Ten times a year a 320 mm acrylic dome is closed on a sponge seal, and something must spread the screws' pull round its flange.

Requirements:
- Bear on the flange, which is 1.6 mm thick and 320 mm outside. The dome's root radius ends at 297 mm across.
- Take twelve M3 button screws on a 308 mm circle, at 30° steps, the first at 15°.
- Seat on the brass spacers round those screws. They are 4.5 mm outside and level with the flange's top.
- Keep at least 0.6 of the sponge's 1 mm squeeze midway between screws. The sponge pushes up with 38 kPa over a 14 mm width.
- Don't block the camera's view. Resist fresh and brackish water.

The job is to carry the sponge's push from screw to screw without bending much. A flat ring of 1.5 mm 5052-H32 does it, laser-cut in one piece from an alloy that stands the water bare.

It is 320 mm outside and 300 mm inside, which keeps it 1.5 mm clear of the dome's root radius. Screws are 81 mm apart. The sponge pushes with 0.038 × 14 = 0.53 N/mm, and the 10 × 1.5 mm section, held at each screw, lifts about 0.3 mm midway. That leaves 0.7 mm of squeeze, even without the flange's own stiffness.

The holes are 3.4 mm, smaller than the spacers. The ring therefore lands on brass, and the screws can be tightened fully without crushing the acrylic.

The model, in build123d:

```python
"""Clamp ring."""

import math
from build123d import *

SEAT_R = 160
DOME_SCREW_R, DOME_SCREWS, RING_BORE_R, RING_T = 154, 12, 150, 1.5
CLEAR = {3: 3.4, 4: 4.5, 5: 5.5}
UP = (0, 0, 1)
AFT = (1, 0, 0)
STARBOARD = (0, 1, 0)
UNDER = (Align.CENTER, Align.CENTER, Align.MAX)


def seat(x, y, z, way=UP):
    return Plane((x, y, z), x_dir=AFT if way[0] == 0 else STARBOARD, z_dir=way).location


def sunk(seats, depth):
    return [s * Pos(0, 0, -depth) for s in seats]


def polar(radius, angle):
    return radius * math.cos(math.radians(angle)), radius * math.sin(math.radians(angle))


def ring_of(radius, count, z=0, way=UP, start=0):
    return [seat(*polar(radius, start + 360 * k / count), z, way) for k in range(count)]


DOME_SEATS = ring_of(DOME_SCREW_R, DOME_SCREWS, start=15)


def hole(seats, d, depth):
    with Locations(*seats):
        Cylinder(d / 2, depth, align=UNDER, mode=Mode.SUBTRACT)


bore_r = RING_BORE_R
thickness = RING_T
holes = CLEAR[3]

with BuildPart() as part:
    with BuildSketch():
        Circle(SEAT_R)
        Circle(bore_r, mode=Mode.SUBTRACT)
    extrude(amount=thickness)
    hole(sunk(DOME_SEATS, -thickness), holes, thickness)

result = part.part
```
